On top of a rover's camera mast a tray holds radios and video transmitters. Above them, one part has to carry two transmitting aerials.

All positions are (x, y) in mm from the mast's axis.

- It rests on four posts with M3 threads, at x = -28 and 22, y = -68 and 20. They stand 50 mm above the tray.
- Aerial one: at (-50, 32), 105 mm tall, 12 g.
- Aerial two: at (-12, -82), 58 mm tall, 9 g.
- Both have a 6.35 mm threaded stem, 9 mm long, that goes through the part and takes a nut 8 mm across flats and 2 mm high.
- It sees sun, dust and the jolts of rough ground, and hands reach round it to plug in leads.
- One is needed a year.

With 21 g to carry, stiffness and reach matter more than strength. A flat plate of 2 mm 5052, cut by laser, needs no bends.

The main plate is 72 × 144 mm. It spans the four posts and runs on to y = -88, so the second aerial's nut still lies fully on metal.

The first aerial stands 5 mm outside the plate's side. A round-ended tongue, 19 mm wide, reaches out to it, so the whole plate need not be wider.

The aerial holes are 6.5 mm, for the 6.35 mm stems. Sheet and nut together take 4 mm of the 9 mm thread. The corners are rounded to 5 mm and the plate is tumbled, because hands and leads pass its edges.

The part in OpenSCAD (millimetres):

```openscad
// Head roof.

$fn = 96;

CLEAR = 3.4;  // M3, ISO 273 medium
SHEET = 2;
ROOF_POSTS = [for (x = [-28, 22], y = [-68, 20]) [x, y]];
ROOF = [[-9, -16], [72, 144]];  // centre, size
V_AERIAL_AT = [-50, 32];
CLOVER_AT = [-12, -82];
SMA = 6.35;  // 1/4-36 UNS
SMA_HOLE = 6.5;

// A round-ended bar between two points.
module bar(from, to, width) {
    hull()
        for (p = [from, to])
            translate(p) circle(d = width);
}

module holes(places, d) {
    for (p = places)
        translate(p) circle(d = d);
}

module head_roof() {
    linear_extrude(SHEET)
        difference() {
            union() {
                translate(ROOF[0])
                    offset(r = 5) offset(delta = -5)
                        square(ROOF[1], center = true);
                bar([0, V_AERIAL_AT[1]], V_AERIAL_AT, 3 * SMA);
            }
            holes(ROOF_POSTS, CLEAR);
            holes([V_AERIAL_AT, CLOVER_AT], SMA_HOLE);
        }
}

head_roof();
```
